- Carries filament from a cool sink into a hot block on a 3D printer's head, and lets as little heat as possible climb back.
- Datum: the sink's underside.
- Sink: aluminium, M7 x 1 thread, 12 deep from the datum.
- Block: its top is 4.5 below the datum, with an M6 thread. This part may fill the upper 6; a nozzle is tightened against its end.
- Filament: 1.75, arriving in a PTFE tube 4 outside and 2 inside, which must end above the hot zone.
- Block at 250 °C; sink near 50 °C, good for about 4 W.
- The feeder's push pulls on the part with up to 47 N.
- Yearly need: 3,000.

Stainless steel conducts heat poorly and holds its strength at 250 °C. The part is turned from 3/8 inch hexagon bar, so the spanner flats are there already.

The neck between block and hexagon decides the heat. It is 2.8 outside, 2 inside and 2.5 long: 2.5 / (0.0162 x 3.0) = 51 K/W, or 3.9 W from 250 to 50 °C. The 47 N pull makes only 16 MPa in it. Twisting is its weakness: at 140 MPa it yields near 0.45 N m, so the block must be held with a spanner when a nozzle is changed.

The hexagon, 2 thick, tightens against the sink. From 0.5 below its top upward, the bore is 4.1 for the tube, which stops 1.5 above the neck. M7 leaves a wall around that bore where M6 would leave hardly any. A 5.6 relief lets the hexagon seat fully. The neck is cut last, while the rest is still stiff.

The model, in FreeCAD:

```python
"""Heat break. Its hexagon is tightened against the heat sink; the nozzle locks the block on its M6 end.
z = 0 is the hot end, and z runs up; the sink's underside is at z = 10.5."""

import math

import FreeCAD as App
import Part
from FreeCAD import Vector

M6 = 6
M7 = 7
BREAK_LOW, BREAK_NECK, BREAK_HEX, BREAK_HIGH, BREAK_AF = 6, 2.5, 2, 10, 9.525  # from the hot end up; 3/8 inch hexagon bar
NECK_D, MELT_D, RELIEF_D, RELIEF_W = 2.8, 2, 5.6, 1.5
BREAK_L = BREAK_LOW + BREAK_NECK + BREAK_HEX + BREAK_HIGH
TUBE_D, TUBE_DEPTH = 4, 10.5  # the PTFE tube runs down to 1.5 above the neck


def turned(*profile):
    """Revolves (diameter, z) points about Z."""
    points = [Vector(d / 2, 0, z) for d, z in profile]
    section = Part.Face(Part.makePolygon(points + points[:1]))
    return section.revolve(Vector(0, 0, 0), Vector(0, 0, 1), 360)


def hexagon(across_flats, z0, z1):
    r = across_flats / 2 / math.cos(math.pi / 6)
    points = [Vector(r * math.cos(i * math.pi / 3), r * math.sin(i * math.pi / 3), z0) for i in range(6)]
    section = Part.Face(Part.makePolygon(points + points[:1]))
    return section.extrude(Vector(0, 0, z1 - z0))


neck, seat = BREAK_LOW + BREAK_NECK, BREAK_L - BREAK_HIGH
low = turned((0, 0), (M6 - 1, 0), (M6, 0.5), (M6, BREAK_LOW), (NECK_D, BREAK_LOW), (NECK_D, neck), (0, neck))
high = turned((0, seat), (RELIEF_D, seat), (RELIEF_D, seat + RELIEF_W), (M7, seat + RELIEF_W), (M7, BREAK_L - 0.5), (M7 - 1, BREAK_L), (0, BREAK_L))
tube = low.fuse(hexagon(BREAK_AF, neck, seat)).fuse(high).removeSplitter()
tube = tube.cut(Part.makeCylinder(MELT_D / 2, BREAK_L))
tube = tube.cut(Part.makeCylinder((TUBE_D + 0.1) / 2, TUBE_DEPTH, Vector(0, 0, BREAK_L - TUBE_DEPTH)))

result = tube.removeSplitter()
Part.show(result)
```
